A delivery robot keeps its computer and router in a low bay under the cabinet. Design the carrier that lets us wire both on the bench and drop them in as one. 200 a year.

From the middle of the bay's 3 mm plastic floor, x forward and y to the left:
- Four M6 fixing points, (±105, ±120), run down to the deck below.
- Computer: 1.3 kg, 35 W, without a fan. Its M3 holes are at (-45, ±92) and (35, ±92).
- Router: 0.3 kg. Its M3 holes are at (-10, 124) and (-10, 196).
- The floor has a 9 mm hole under each of these six M3 points.
- Posts limit the bay to x = ±125, fans to y = 225, and a wall to y = -235.

Both units are screwed down from above, with no reach underneath. Stops reach 3 m/s². The bay is dry.

The load is small: 1.6 kg at 3 m/s² is 5 N. What counts is a flat base that fits the bay and takes screws from one side.

I use 2 mm aluminium 5052, laser cut with all its holes and bent twice. It needs no coating in a dry bay, and it spreads some of the computer's heat.

The tray is 236 mm long and 422 wide over its ends, inside the posts and fans. It lies flat on the plastic floor. Four 6.6 mm holes take the M6 screws, which clamp tray and floor together.

The six unit holes are 4.2 mm, for M3 self-clinching nuts pressed in from below. Their bodies sink into the floor's 9 mm holes, so the tray still lies flat.

The ends run 91 mm past the M6 screws, and the router sits on one of them. Each turns up 14 mm, which keeps its edge straight from front to rear. This lip does not stiffen the 91 mm overhang itself, but that lies on the floor, and the flat 2 mm sheet is enough to hold a 0.3 kg router.

CAD program (CadQuery, mm):

```python
"""Electronics tray. x and y are the bay's; z = 0 is the top of the tray's base, 2 mm above the bay's floor."""

import cadquery as cq

SIDES = (-1, 1)
CORNERS = [(sx, sy) for sx in SIDES for sy in SIDES]
CLEAR = {3: 3.4, 4: 4.5, 5: 5.5, 6: 6.6, 8: 9}  # ISO 273 clearance holes
CLINCH = {3: (4.2, 6.3, 1.5), 4: (5.4, 7.9, 2), 6: (8.7, 11, 4)}  # self-clinching nuts: hole, body, height
CLINCH_HOLE = {d: sizes[0] for d, sizes in CLINCH.items()}
TRAY_T = 2
RIM_SPACERS = (210, 240)
TRAY = (236, 420)
COMPUTER_AT = (-5, 0)
COMPUTER_SCREWS = (80, 184)
ROUTER_AT = (-10, 160)
ROUTER_SCREWS = 72


def grid(x_pitch, y_pitch, at=(0, 0)):
    """The corners of a hole pattern; two holes if one pitch is 0."""
    return sorted({(at[0] + sx * x_pitch / 2, at[1] + sy * y_pitch / 2) for sx, sy in CORNERS})


COMPUTER_SCREW_PLACES = grid(*COMPUTER_SCREWS, COMPUTER_AT) + grid(0, ROUTER_SCREWS, ROUTER_AT)

t = TRAY_T
inside = (
    cq.Workplane("XY")
    .box(TRAY[0], TRAY[1] - t, 14, centered=(True, True, False))
    .edges("|X and <Z")
    .fillet(t)
)
tray = (
    cq.Workplane("XY", origin=(0, 0, -t))
    .box(TRAY[0], TRAY[1] + t, 14 + t, centered=(True, True, False))
    .edges("|X and <Z")
    .fillet(2 * t)
    .cut(inside)
    .copyWorkplane(cq.Workplane("XY"))
    .pushPoints(grid(*RIM_SPACERS))
    .hole(CLEAR[6])
    .copyWorkplane(cq.Workplane("XY"))
    .pushPoints(COMPUTER_SCREW_PLACES)
    .hole(CLINCH_HOLE[3])
)

result = tray
```
